This wall closes the back of a control column and carries its supply fittings. Measure from the lower corner on the cabinet side, across then up. The column's folded sheets make an outline 208 mm wide and 862 high. The top is flat for 43 mm, then falls at 24 degrees to the outer side. Their outside bends have a 3.8 mm radius, and the wall is joined to them for good.

Fittings:
- M16 cable glands at (160, 60), (40, 95) and (150, 230)
- a 22 mm isolator at (150, 640)
- an air regulator of 0.4 kg on two M4 screws at (78, 428) and (112, 428)
- a solenoid valve on two M4 screws at (83, 170) and (107, 170)
- an M4 earth stud at (110, 60)

The regulator and valve are changed from outside, with no access behind. Yearly need: 60.

The outline repeats the folded sheets' outer shape, so the wall caps their ends and the weld runs round an open outside edge. Four corners carry the same 3.8 mm radius as the bends. The fifth, at the top on the cabinet side, stays sharp because no sheet is bent there.

DC01 at 1.9 mm welds easily and holds these light fittings without ribs. The laser cuts outline and holes in one go, and the wall needs no fold.

Glands get 16.2 mm holes, the isolator 22.5 and the earth stud 4.5. The regulator and solenoid valve must come off from outside. An M4 thread cut in the sheet itself would have only 1.9 / 0.7 = 2.7 turns, so their four holes are 5.4 mm, for self-clinching nuts pressed in from inside.

The model, in build123d:

```python
"""Column rear."""

import math
from build123d import *

def grid(us, vs):
    return [(u, v) for u in us for v in vs]


def pair(half, middle=0):
    return (middle - half, middle + half)


def shifted(places, by):
    return [(u + by[0], v + by[1]) for u, v in places]


SKIN = 1.9
CLEAR = {3: 3.4, 4: 4.5, 5: 5.5, 6: 6.6, 8: 9, 10: 11}
CLINCH_HOLE = {3: 4.2, 4: 5.4, 6: 8.7}  # self-clinching nuts, for threads in sheet
COL_W, COL_H, COL_FLAT, COL_SLOPE = 208, 862, 43, 24
COL_SHOULDER = COL_H - (COL_W - COL_FLAT) * math.tan(math.radians(COL_SLOPE))
BUTTON_HOLE = 22.5  # 22 mm pilot devices
ISOLATOR_AT, REGULATOR_AT, SOLENOID_AT = (150, 640), (95, 380), (95, 170)  # rear wall
GLANDS_AT = ((160, 60), (40, 95), (150, 230))  # mains, air, solenoid
COLUMN_EARTH = (110, 60)
AIM = {"+z": Rot(0, 0, 0), "-z": Rot(180, 0, 0), "+x": Rot(0, 90, 0), "-x": Rot(0, -90, 0), "+y": Rot(-90, 0, 0), "-y": Rot(90, 0, 0)}
CUT, MIDDLE = Mode.SUBTRACT, [(0, 0)]


def point(axis, level, at):
    place = list(at)
    place.insert("xyz".index(axis[-1]), level)
    return tuple(place)


def rod(d, span, axis="z", at=MIDDLE, mode=Mode.ADD):
    with Locations(*[Pos(point(axis, sum(span) / 2, p)) * AIM["+" + axis] for p in at]):
        Cylinder(d / 2, abs(span[1] - span[0]), mode=mode)


def bore(d, span, axis="z", at=MIDDLE):
    rod(d, span, axis, at, CUT)


def outline(corners):
    """A sketch through corners (u, v), or (u, v, radius) where they are rounded."""
    with BuildSketch() as sketch:
        with BuildLine():
            Polyline(*[c[:2] for c in corners], close=True)
        make_face()
        for u, v, radius in (c for c in corners if len(c) > 2 and c[2]):
            fillet(sketch.vertices().sort_by_distance((u, v, 0))[0], radius)
    return sketch.sketch


def prism(section, span, axis="z", mode=Mode.ADD):
    low, high = sorted(span)
    plane = {"x": Plane.YZ.offset(low), "y": Plane.XZ.offset(-low), "z": Plane.XY.offset(low)}[axis]
    sketch = outline(section) if isinstance(section, list) else section
    extrude(plane * sketch, high - low, dir=point(axis, 1, (0, 0)), mode=mode)


COLUMN_OUTLINE = [(0, 0, 3.8), (COL_W, 0, 3.8), (COL_W, COL_SHOULDER, 3.8), (COL_FLAT, COL_H, 3.8), (0, COL_H)]
SOCKET_HOLE = 16.2
REGULATOR_SCREWS, SOLENOID_SCREWS = shifted(grid(pair(17), [48]), REGULATOR_AT), shifted(grid(pair(12), [0]), SOLENOID_AT)

with BuildPart() as wall:
    prism(COLUMN_OUTLINE, (0, SKIN), "y")
    bore(SOCKET_HOLE, (0, SKIN), "y", GLANDS_AT)
    bore(BUTTON_HOLE, (0, SKIN), "y", [ISOLATOR_AT])
    bore(CLINCH_HOLE[4], (0, SKIN), "y", REGULATOR_SCREWS + SOLENOID_SCREWS)
    bore(CLEAR[4], (0, SKIN), "y", [COLUMN_EARTH])

result = wall.part
```
